First gear of a toy's drive, on the motor's shaft. It turns at 10,500 rpm, greased, in a closed case, and passes 0.6 mN m in play and about 0.8 when the safety clutch slips.

Take the motor's front face as datum. The shaft is 2 mm thick, knurled, and ends at 9.5 mm. A boss round it ends at 1.6 mm. The pinion drives a nylon crown gear with 28 teeth at 2.8:1. The crown gear's axis crosses the shaft's line at 12.5 mm, and its teeth stand between 4.6 and 5.6 mm. They reach to 2.15 mm from the shaft's axis, and the gaps between them to 3.3 mm. The crown gear's hub has a radius of about 2.1 mm.

The whole train is module 0.5 with a 20° pressure angle. The crown teeth will be shaped to suit yours. 200,000 are needed a year.

At 2.8:1 against 28 teeth the pinion has ten, and that few makes its root thin and undercut. The teeth are therefore shifted outward by 0.3 of a module. This reduces the undercut and brings the root to 4.05 mm diameter, which leaves about 1.05 mm of wall round the bore. The tips are trimmed to 6.16 mm diameter, so they clear the bottom of the crown's gaps by 0.2 mm.

The mesh is only 1 mm wide, but the pinion is 7.1 mm long, from 2.4 mm to the shaft's end. The length is for grip: the 1.94 mm bore is pressed onto the 2 mm knurl. It also makes assembly simple, since the pinion is home when it is flush with the shaft. It clears the motor's boss by 0.8 mm and the crown's hub by about 0.9 mm.

Acetal runs quietly against nylon. Moulding gives teeth and bore in one shot, with the gate on an end face, off the teeth's flanks.

The part in build123d (millimetres):

```python
"""Motor pinion."""

import math
from build123d import *

DRAFT = 1
MODULE, PRESSURE, SHIFT, TOPPING, BACKLASH = 0.5, 20, 0.3, 0.14, 0.08
PINION_TEETH = 10
PIN_PRESS = 1.94
MOTOR_SHAFT = 9.5
MOTOR_PINION_LEVELS = (2.4, MOTOR_SHAFT)  # pressed on until it is flush with the shaft


def polar(length, degrees):
    return Vector(length, 0).rotate(Axis.Z, degrees)


def post(at, d, tip, root, mode=Mode.ADD, draft=DRAFT):
    """A round post or cored hole along Z, d across at its tip and growing toward its root."""
    with Locations(Plane((*tuple(at)[:2], tip), z_dir=(0, 0, root - tip))):
        length, upright = abs(root - tip), (Align.CENTER, Align.CENTER, Align.MIN)
        if draft:
            Cone(d / 2, d / 2 + length * math.tan(math.radians(draft)), length, align=upright, mode=mode)
        else:
            Cylinder(d / 2, length, align=upright, mode=mode)


def bore(at, d, mouth, end, lead=0.0):
    """A hole of one size along Z, with a lead-in chamfer at its mouth."""
    post(at, d, mouth, end, Mode.SUBTRACT, draft=0)
    if lead:
        post(at, d, mouth + math.copysign(lead, end - mouth), mouth, Mode.SUBTRACT, draft=45)


def involute(degrees):
    return math.tan(math.radians(degrees)) - math.radians(degrees)


def half_tooth(teeth, shift, radius):
    """Half the angle, in radians, that a tooth takes up at a radius."""
    base = MODULE * teeth / 2 * math.cos(math.radians(PRESSURE))
    at_pitch = (math.pi / 2 + 2 * shift * math.tan(math.radians(PRESSURE)) - BACKLASH / 2 / MODULE) / teeth
    return at_pitch + involute(PRESSURE) - involute(math.degrees(math.acos(min(base / radius, 1))))


def toothed(teeth, levels):
    """A spur gear with a tooth on +X. Pinions are shifted out and topped, and wheels shifted in by as much."""
    shift = SHIFT if teeth == PINION_TEETH else -SHIFT
    pitch = MODULE * teeth / 2
    root, tip = pitch + MODULE * (shift - 1.25), pitch + MODULE * (shift + 1 - TOPPING * (shift > 0))
    foot = max(pitch * math.cos(math.radians(PRESSURE)), root + 0.1)

    def flank_points(tooth, way):
        return [polar(r, 360 * tooth / teeth + way * math.degrees(half_tooth(teeth, shift, r))) for r in (root, foot, (foot + tip) / 2, tip)]

    with BuildSketch(Plane.XY.offset(levels[0])) as wheel:
        with BuildLine():
            for k in range(teeth):
                rising, falling, following = flank_points(k, -1), flank_points(k, 1), flank_points(k + 1, -1)
                for points in (rising, falling):
                    Line(points[:2])
                    ThreePointArc(points[1:])
                RadiusArc(rising[3], falling[3], -tip)
                RadiusArc(falling[0], following[0], -root)
        make_face()
    extrude(wheel.sketch, amount=levels[1] - levels[0], dir=(0, 0, 1))


with BuildPart() as pinion:
    toothed(PINION_TEETH, MOTOR_PINION_LEVELS)
    bore((0, 0), PIN_PRESS, *MOTOR_PINION_LEVELS, lead=0.3)

result = pinion.part
```
